- Joins an electric gripper to a robot arm's wrist. Datum: centre of the wrist face, Z towards the gripper.
- Wrist: 31.5 mm recess; four M6 on a 50 mm circle at 45 degrees; 6 mm dowel at (25, 0). The low screw heads (10 mm across, 4 mm high) must lie below the gripper.
- Housing: the rim of its 90 mm foot rests on top, located by two 4 mm dowels at (-5, ±31.5).
- A well under the housing hangs 5 mm below its foot: 55 × 21 mm, round-ended, long along Y.
- Two lugs, 47 mm wide, start at y = ±35.5 and reach 3.5 mm below the foot. Each has M3 threads at x = -10, 0 and 10, y = ±39, and is pushed against the housing before it is fixed, by M3 button-head screws (heads 5.7 mm across, 1.65 mm high).
- Worst load: 773 N along X, 165 mm above the wrist: 128 N m.
- Dry, indoors; 500 a year.

The well decides the thickness. It needs a dish 5.5 mm deep, and 2.5 mm of floor under that makes a disc of 8 mm. The dish is 0.5 mm larger than the well all round.

Turning from 6061-T6 bar gives disc and spigot in one piece; dish, notches and holes are then milled. The surface is anodised.

The M6 counterbores are 4.5 mm deep, so the heads lie 0.5 mm under the face on 3.5 mm of metal. At 128 N m, screws 35.4 mm apart take 128 / 0.0354 / 2 = 1.8 kN each, or about 41 MPa under a 10 mm head. A wall of 1.2 mm stays between counterbore and dish.

The lug notches are 0.1 mm larger than the lugs on each side, which leaves room to set each lug against the housing. Their screws enter from below, in counterbores 2 mm deep, so nothing touches the wrist.

CAD program (build123d, mm):

```python
"""Flange."""

import math
from build123d import *

CLEAR = {2: 2.2, 2.5: 2.9, 3: 3.4, 4: 4.5, 6: 6.6}
LEAD = 0.3  # lead-in chamfers
SLIP = 0.04
PRESS = 0.01
BODY_D = 90
SPIGOT_D, SPIGOT_H = 31.5, 3  # ISO 9409-1-50-4-M6
WRIST_PCD, WRIST_PIN_D = 50, 6  # ISO 9409-1-50-4-M6
WRIST_BORE_D, WRIST_BORE_H = 11, 4.5  # for DIN 7984 M6 heads
FLANGE_H, NOTCH_H = 8, 3.5
DISH_H, DISH_PLAY = 5.5, 0.5  # takes the well under the housing
FLANGE_DOWELS = [(-5, -31.5), (-5, 31.5)]
LUG_W, LUG_H, LUG_PLAY = 47, 21, 0.1
LUG_BACK = 35.5
LUG_CORNER = 2.6
LUG_FOOT_X = (-10, 0, 10)
LUG_FOOT_Y = 39
NOTCH_BACK, FOOT_BORE_D, FOOT_BORE_H = LUG_BACK - LUG_PLAY, 6.2, 2  # room to set the lugs to the housing
DOWEL_D = 4
DIAGONALS = (45, 135, 225, 315)
WELL_L = 55
WELL_W = 21
UP = (Align.CENTER, Align.CENTER, Align.MIN)
DOWN = (Align.CENTER, Align.CENTER, Align.MAX)


def on_circle(pcd, angles):
    return [(pcd / 2 * math.cos(math.radians(a)), pcd / 2 * math.sin(math.radians(a))) for a in angles]


def rims(part, *circles):
    """The circular edges about Z with these diameters and heights."""
    return [e for e in part.edges().filter_by(GeomType.CIRCLE) for d, z in circles
            if abs(2 * e.radius - d) < 1e-4 and (e.arc_center - Vector(0, 0, z)).length < 1e-4]


def well_plan(z, grow=0):
    with BuildSketch(Plane.XY.offset(z)) as plan:
        SlotOverall(WELL_L + 2 * grow, WELL_W + 2 * grow, rotation=90)
    return plan.sketch


def lug_plan(width, sides=(-1, 1), back=LUG_BACK):
    """What a lug takes out of the round body, seen from above."""
    with BuildSketch() as plan:
        with Locations(*[(0, side * (back + LUG_H / 2)) for side in sides]):
            RectangleRounded(width, LUG_H, LUG_CORNER)
    return plan.sketch


def from_below(points, z=0):
    return Locations(*[Location((x, y, z), (180, 0, 0)) for x, y in points])


def from_above(points, z):
    return Locations(*[(x, y, z) for x, y in points])


LUG_FEET = [(x, side * LUG_FOOT_Y) for side in (-1, 1) for x in LUG_FOOT_X]
WRIST_SCREWS = on_circle(WRIST_PCD, DIAGONALS)

with BuildPart() as flange:
    Cylinder(BODY_D / 2, FLANGE_H, align=UP)
    Cylinder((SPIGOT_D - SLIP) / 2, SPIGOT_H, align=DOWN)
    chamfer(rims(flange, (BODY_D, 0), (SPIGOT_D - SLIP, -SPIGOT_H)), LEAD)
    extrude(Pos(0, 0, FLANGE_H) * lug_plan(LUG_W + 2 * LUG_PLAY, back=NOTCH_BACK), -NOTCH_H, mode=Mode.SUBTRACT)
    extrude(well_plan(FLANGE_H, DISH_PLAY), -DISH_H, mode=Mode.SUBTRACT)
    with from_above(FLANGE_DOWELS, FLANGE_H):
        CounterSinkHole(DOWEL_D / 2 - PRESS, DOWEL_D / 2 + LEAD, counter_sink_angle=90)
    with from_above(WRIST_SCREWS, FLANGE_H):
        CounterBoreHole(CLEAR[6] / 2, WRIST_BORE_D / 2, WRIST_BORE_H)
    with Locations((WRIST_PCD / 2, 0)):
        Hole(WRIST_PIN_D / 2)
    with from_below(LUG_FEET):
        CounterBoreHole(CLEAR[3] / 2, FOOT_BORE_D / 2, FOOT_BORE_H)

result = flange.part
```
